This hub ties a servo motor's shaft to the friction disc of its holding brake: it sits fast on the shaft, while the disc must slide along it freely and turn on it by no more than about 1° each way. From the shaft's 8.6 mm shoulder, a ground seat of 7.53 mm runs 6.5 mm rearward; the disc has a hexagonal hole 12.08 mm across flats and lies from 3.1 to 7.3 mm, where the brake's armature begins, with an 8.2 mm bore that the hub must not touch. The first 2.3 mm lie inside a 19.6 mm hole, the brake slips at 0.42 N m, the disc is slipped on from the rear during assembly, and 50,000 hubs are needed a year.

A hexagon with a hole is a nut's shape, so C10C is cold formed and pierced like one. Forming alone doesn't hold the play, so the bore is reamed and the flats are milled.

- **Flats:** 12 mm across, in a hole of 12.08 mm. Pressing the hub onto the shaft swells the flats by nearly 0.02 mm, so the disc turns about 0.5° each way, and 1° at the limits of size. At the tightest, some 0.02 mm of play is left, and the disc still slides.
- **Grip on the shaft:** the 7.5 mm bore is a press fit. Even 0.01 mm of interference gives some 85 MPa, which at a friction of 0.12 carries about 5.5 N m, over ten times the brake's torque.
- **Length:** 6.5 mm fills the seat and ends 0.8 mm short of the armature.
- **Boss:** the front 2.5 mm is round, 11.5 mm across. It lies below the flats, so the cutter runs out freely.
- **Edges:** the rear corners are chamfered to lead the disc on, and the bore's front edge to lead the hub onto the shaft.

The model, in CadQuery:

```python
"""Brake hub."""

import math

import cadquery as cq

LEAD_IN = 0.3
HUB_SEAT_D = 7.5
HUB_AF = 12
HUB_L = 6.5
HUB_CHAMFER = 0.4
HUB_BOSS_D = 11.5
HUB_BOSS_L = 2.5


def half_section(*points):
    """A closed profile of (radius, z) points, to be revolved about z."""
    return cq.Workplane("XZ").polyline(points).close()


corner, bore = HUB_AF / 2 + 1, HUB_SEAT_D / 2
turned = half_section(
    (bore + LEAD_IN, 0),
    (HUB_BOSS_D / 2, 0),
    (HUB_BOSS_D / 2, HUB_BOSS_L),
    (corner, HUB_BOSS_L),
    (corner, HUB_L - HUB_CHAMFER),
    (HUB_AF / 2 - 0.2, HUB_L),
    (bore, HUB_L),
    (bore, LEAD_IN),
).revolve(360, (0, 0, 0), (0, 1, 0))

hub = (
    cq.Workplane("XY")
    .polygon(6, HUB_AF / math.cos(math.pi / 6))
    .extrude(HUB_L)
    .intersect(turned)
)

result = hub
```
